The rotor of a small propeller motor turns on this part at 29,000 rpm. Heights are in mm from the lower face of the lower bearing.

- Two bearings with 2.00 bores, at 0 to 2.5 and 8 to 10.5. The rotor must slide out of them for repair.
- Rotor: underside at 10.8, resting on a 0.3 shim on top of the upper bearing; bore reamed to 2.00 for 5.2, then 1.9 diameter to a flat floor 5.8 deep. The joint is permanent.
- Below the lower bearing come 0.1 of end float, a 0.3 shim and a DIN 6799 clip, size 1.5 and 0.4 thick, which takes the propeller's 3 N lift.
- Drive torque doesn't pass through the part. Fast turns of the craft bend it with 35 N mm at the upper bearing.
- Dry outdoor use.
- 12,000 a year.

Two fits on one nominal diameter decide this part. The lower length is 1.99 mm, to slide through the bearings. Above 10.8 mm it grows to 2.02 mm, a press fit in the rotor.

A 1 mm taper to 1.5 mm leads the shaft into the reamed bore and clears the narrower drilled end, so it can be pressed home on the floor. Overall length is 18.3 mm.

The clip groove is 1.5 mm across and 0.5 mm wide, with 0.9 mm of shaft left below it to carry the lift.

Bending of 35 N mm on a 1.99 mm section gives 45 MPa, which is low for hardened 420 stainless. I harden it mainly for the surface, so that bearings sliding on and off don't score it. The groove and ends are turned while the steel is soft, and grinding after hardening brings the diameters to size.

The model, in CadQuery:

```python
"""Shaft."""

import cadquery as cq

TUBE_TOP = 10.5
SHIM_T = 0.3
CLIP_T = 0.4
GROOVE_D = 1.5
GROOVE_W = 0.5
END_FLOAT = 0.1  # held to 0.05 by picking the lower shim from 0.2, 0.3 and 0.4
CLIP_Z = -END_FLOAT - SHIM_T - CLIP_T
SHAFT_D, SHAFT_END, SHAFT_PRESS, SHAFT_NOSE = 2, -1.7, 0.02, (1.5, 1)  # the nose leads the shaft into the bell
SHAFT_BORE = 5.8
JOURNAL = SHAFT_D - 0.01  # slides through the bearings, so that the rotor comes off with its clip
CEILING = TUBE_TOP + SHIM_T
SHAFT_TOP = CEILING + SHAFT_BORE

seat, nose_z = (SHAFT_D + SHAFT_PRESS) / 2, SHAFT_TOP - SHAFT_NOSE[1]
profile = [
    (0, SHAFT_END),
    (JOURNAL / 2, SHAFT_END),
    (JOURNAL / 2, CEILING),
    (seat, CEILING),  # the seat that is pressed into the bell
    (seat, nose_z),
    (SHAFT_NOSE[0] / 2, SHAFT_TOP),
    (0, SHAFT_TOP),
]
shaft = (
    cq.Workplane("XZ")
    .polyline(profile)
    .close()
    .revolve(360, (0, 0), (0, 1))
    .faces("<Z")
    .chamfer(0.2)
)
groove = (
    cq.Workplane("XY", origin=(0, 0, CLIP_Z))
    .circle(SHAFT_D)
    .circle(GROOVE_D / 2)
    .extrude(GROOVE_W)
)

result = shaft.cut(groove)
```
